- Closes the left outer side of a combat robot's front prong, from the side wall to the tip.
- Datum, in mm: x from the centreline, y rearward from the deck's front crease, z from the floor.
- Side wall: ends at y 0, inner face x 328, z 70 to 363.
- Prong top: its underside falls at 42° from z 363 at y 0. Its outer edge runs straight from x 328 to x 167 at y -380.
- Floor plate: top z 36, reaching forward to y -238 and out to x 275, so the flank crosses above it. A roller fork's plate continues at the same height to y -268, from x 221 outward.
- Stay at least 4 mm off the arena floor.
- Hits: ramming by or into 100 kg machines at about 4 m/s.
- One needed a year, removable with the rest of its armour.

The prong top's outer edge runs in by 161 mm over 380 mm, which is 23°. A single flat plate standing on that line closes the side, so no fold is needed. I cut it by laser from 2 mm S355, 413 mm long, and weld it to the side wall and the prong top along open corners.

Its upper edge follows the slope down to 21 mm above the floor. The lower edge is the part I can choose. It starts level with the side wall at 70 mm and falls to 38 mm at y -262, which keeps it 2 mm or more above the floor plate and fork plate. The armour can therefore lift off without catching them.

Ahead of that point only the arena floor lies below, so the edge drops more steeply to 6 mm at the tip. That shields the prong's inside almost to the ground and leaves a front edge 15 mm tall.

The part in CadQuery (millimetres):

```python
"""Prong flank, drawn flat: x runs forward along the plate from the side wall's end, y is the height above the floor, z goes from the outer face inward."""

import math
import cadquery as cq


def cos(degrees):
    return math.cos(math.radians(degrees))


def tan(degrees):
    return math.tan(math.radians(degrees))


THIN = 2
DECK_Z = 365
SKIRT_Z = 70
ARMOUR = THIN  # walls and prongs
UNDER_DECK = DECK_Z - THIN
PRONG_L, PRONG_SLOPE, FLANK_ANGLE, PRONG_TOE_Z = 380, 42, 23, 6
PRONG_END_Z = UNDER_DECK - PRONG_L * tan(PRONG_SLOPE)
HEEL_Y = -262
HEEL_GAP = 2
BASE_Z = 36

length = PRONG_L / cos(FLANK_ANGLE)

flank = (
    cq.Workplane("XY")
    .polyline([
        (0, SKIRT_Z),
        (-HEEL_Y / cos(FLANK_ANGLE), BASE_Z + HEEL_GAP),
        (length, PRONG_TOE_Z),
        (length, PRONG_END_Z),
        (0, UNDER_DECK),
    ])
    .close()
    .extrude(ARMOUR)
)

result = flank
```
